- Ends a vacuum pipe so that it can be unbolted from a valve. Three per machine, 60 a year.
- Datum: the joint face. The valve's flange is CF40: 70 across and 12.7 thick, with six M6 tapped holes on a 58.7 circle.
- Between the two lies a copper gasket, 48.15 across and 2 thick. The valve's flange bites it with a knife edge 41.9 across, and this side must do the same. When both edges just touch the copper, the faces are 0.7 apart.
- Behind two of them is a pipe, 38.1 outside and 34.9 inside; behind the third is a bellows with the same outside. Either ends 5 behind the joint face.
- Inside is vacuum, at times 1 bar of air or nitrogen; outside is room air. No rubber in this joint.

A copper gasket seals only if both flanges cut into it alike, so the face follows the CF40 standard: a knife edge 41.9 across, 0.65 below the face, falling outward at 20 degrees into a recess of 48.3 that centres the gasket. The edge lies below the face, where a bench can't dent it.

304L is much harder than soft copper, so the edge survives many gaskets, and its low carbon suits the weld. Face, knife, bore and socket are turned.

The valve's side is tapped, so this one has six plain 6.7 holes, and one spanner does the job. With 12.7 of thickness and the 0.7 gap before tightening, an M6 × 25 screw already has 11.6 in the thread.

From the back a 38.3 socket takes the pipe with 0.1 all round. It stops 5 short of the face, and from there the bore is 34.9, flush with the pipe's.

CAD program (OpenSCAD, mm):

```openscad
// CF40 flange.

$fn = 96;
eps = 0.01;

d = 70;
t = 12.7;
bolts = 6;
bolt_circle = 58.7;
wall = 48.3;
tip = 41.9;
tube = 38.1;
bore = 34.9;
hole = 6.7;

CF_SOCKET = 5;
CF_KNIFE = 0.65;
CF_FLOOR = 1.2;

// Revolves an outline of (diameter, z) about z.
module turned(profile) {
    rotate_extrude()
        polygon([for (p = profile) [p[0] / 2, p[1]]]);
}

// A ConFlat flange with its face on z = 0: the knife edge falls outward at 20 degrees.
// Tightening the screws drives the edge 0.3 into the copper gasket, which isn't drawn here.
module cf_disc() {
    foot = -CF_KNIFE - (wall - tip) / 2 * tan(20);
    difference() {
        turned([
            [bore, -CF_FLOOR], [tip - 0.6, -CF_FLOOR], [tip, -CF_KNIFE],
            [wall, foot], [wall, 0], [d - 1, 0], [d, -0.5],
            [d, 0.5 - t], [d - 1, -t], [bore, -t]
        ]);
        for (k = [0 : bolts - 1])
            rotate([0, 0, 360 * k / bolts])
                translate([bolt_circle / 2, 0, -t - eps])
                    cylinder(d = hole, h = t + 2 * eps);
    }
}

module cf_flange() {
    difference() {
        cf_disc();
        translate([0, 0, -t - eps])
            cylinder(d = tube + 0.2, h = t - CF_SOCKET + eps);
    }
}

cf_flange();
```
